- Left half of an electronics box's front. The sockets of a circuit board behind it are reached through it.
- Datum: middle of the box's front; x to the right, z up.
- Opening to cover: from the side wall's outer face at x = -143 to the other half-panel at x = 0.5, between floor and lid at z = ±42.
- M4 threads behind it at x = -131.5 and -8, z = ±33.5. The outer two are in the side wall's flange, which reaches to x = -123; the inner two are in a splice plate, which starts at x = -16.
- Plugs need these clear openings, all with their lower edge at z = -25.9: stop 11 x 13 at x = -115; USB 13 x 12 at -99.5; address switch 8 x 10 at -87; bus 33 x 15 at -65.
- An M4 earth connection on the inside, near (-45, 22).
- Hands push and pull plugs here. IP20.
- 180 a year.

The panel is a flat plate of 139.5 x 83 mm. It leaves 0.5 mm to floor and lid and 1 mm to the other half, so coated edges do not rub. On the left it stops 3 mm short of the side wall's outer face, where the wall's bend rounds off; the wall's flange closes the box there. Four M4 screws near its corners hold it, which makes folded edges unnecessary.

The sockets sit close together on their board, and the webs between the openings come down to 3.5, 2 and 1.5 mm. A laser cuts these cleanly in 2 mm DC01. The thinnest web is only 10 mm high, and plug forces go into the board rather than the web.

The earth connection is a clinched stud in a drilled 4 mm hole, flush outside and painted over, so no screw head shows. Powder coat finishes the panel. The stud is pressed in before it, with its thread masked, so that the earth nut grips bare metal.

CAD program (CadQuery, mm):

```python
"""Signal panel, drawn flat: x to the right, y up (the brief's z), and z out of the box from the panel's inside face."""

import cadquery as cq

CLEAR = {3: 3.4, 4: 4.5, 5: 5.5, 6: 6.6, 8: 9}  # clearance holes
SHEET = 2
BOX_X = 143
BOX_Z = (96, 180)
BOX_MID_Z = sum(BOX_Z) / 2
PANEL_SCREW_X, PANEL_SCREW_Z = (8, 131.5), (104.5, 171.5)
EARTH_STUDS = {"mains": (60, 120), "signal": (-45, 160), "lid": (115, -250), "rear": (-108, 125), "floor": (-80, -400), "tray": (-65, -397)}  # flush and painted over
BOARD_T = 1.6
BOARD_Z = 111
PORT_X = {"stop": -115, "usb": -99.5, "address": -87, "bus": -65}
PORT_CUT = {"stop": (11, 13), "usb": (13, 12), "address": (8, 10), "bus": (33, 15)}  # plug of a latching Micro-Fit 2 x 3, USB-B, DIP switch, two RJ45


def about(*origin):
    """The plane in which a flat piece is drawn in the machine's sizes, round an origin of its own."""
    return cq.Workplane("XY", origin=(-origin[0], -origin[1], 0))


PANEL_PLANE = about(0, BOX_MID_Z)
PANEL_SCREWS = [(x, z) for x in PANEL_SCREW_X for z in PANEL_SCREW_Z]
BOARD_TOP = BOARD_Z + BOARD_T


def panel_outline(left, right):
    low, high = BOX_Z[0] + 0.5, BOX_Z[1] - 0.5
    return (
        PANEL_PLANE.center((left + right) / 2, (low + high) / 2)
        .rect(right - left, high - low)
        .extrude(SHEET)
        .edges("|Z")
        .fillet(1.5)
    )


panel = panel_outline(3 - BOX_X, -0.5)
panel = panel.cut(PANEL_PLANE.pushPoints([(-x, z) for x, z in PANEL_SCREWS]).circle(CLEAR[4] / 2).extrude(SHEET))
for port, (width, height) in PORT_CUT.items():
    panel = panel.cut(
        PANEL_PLANE.center(PORT_X[port], BOARD_TOP - 0.5 + height / 2).rect(width, height).extrude(SHEET)
    )
panel = panel.cut(PANEL_PLANE.pushPoints([EARTH_STUDS["signal"]]).circle(4 / 2).extrude(SHEET))

result = panel
```
